This closes the small case of a muscle-signal amplifier, which rides on a prosthetic socket under a clear outer wall. 150 a year.

The case is a PA12 tray, 47.8 x 21.4 mm outside with 4 mm corners and 1.2 mm walls. Measured from the tray's underside, its rim is at 8.4 mm and the top of the circuit board at 3.2 mm. The board lies loose on a ledge and must not rattle or lift when plugs are pulled. Its long edges are free of components near the corners. Leads leave through a 12 mm wide notch in the middle of each end wall.

Closed, the case may be 11 mm high at most. It sees sweat and damp but no load beyond handling. It is shut once, after the leads are plugged in.

The lid has two jobs: to close the tray and to keep the loose board down. At this volume a mould isn't worth cutting, so it is printed in PA12, the tray's own material, and glued on.

It is a 1.2 mm plate with the tray's outline and 4 mm corners, which brings the closed case to 9.6 mm. Its top edge has a 0.6 mm chamfer, so that neighbouring leads don't chafe.

Four pegs, 4 x 1.8 mm, hang 4.7 mm down, which is 0.5 mm less than the distance from rim to board. With 0.2 mm either way on each of the two prints and 0.1 mm on the board, pegs of the full 5.2 mm could end 0.5 mm short and let the board rattle, or keep the lid 0.5 mm off the rim. Each peg gets a dab of neutral-cure silicone, 1.5 mm high, on its end just before the lid goes on; this fills the 0 to 1 mm that is left and holds the board on its ledge without screws. The pegs stand near the corners, clear of the lead notches, and run 0.15 mm inside the long walls, so they also centre the lid across the tray. Lengthwise it is lined up by its outline during gluing.

CAD program (CadQuery, mm):

```python
"""Amplifier lid."""

import cadquery as cq

AMPLIFIER = (47.8, 21.4, 9.6)
CASE_WALL = 1.2
BOARD = 1.0
BOARD_UNDER = 1.0
PEG_GAP = 0.5  # room for tolerances between pegs and board, filled with silicone
size = AMPLIFIER

length, width, height = size
lid = (
    cq.Workplane("XY")
    .workplane(offset=height - CASE_WALL)
    .box(length, width, CASE_WALL, centered=(True, True, False))
    .edges("|Z")
    .fillet(4)
    .faces(">Z")
    .edges()
    .chamfer(0.6)
)
pegs = (
    cq.Workplane("XY")
    .workplane(offset=height - CASE_WALL)
    .rarray(length - 13, width - 2 * CASE_WALL - 2.1, 2, 2)
    .rect(4, 1.8)
    .extrude(2 * CASE_WALL + BOARD_UNDER + BOARD + PEG_GAP - height)
)

result = lid.union(pegs)
```
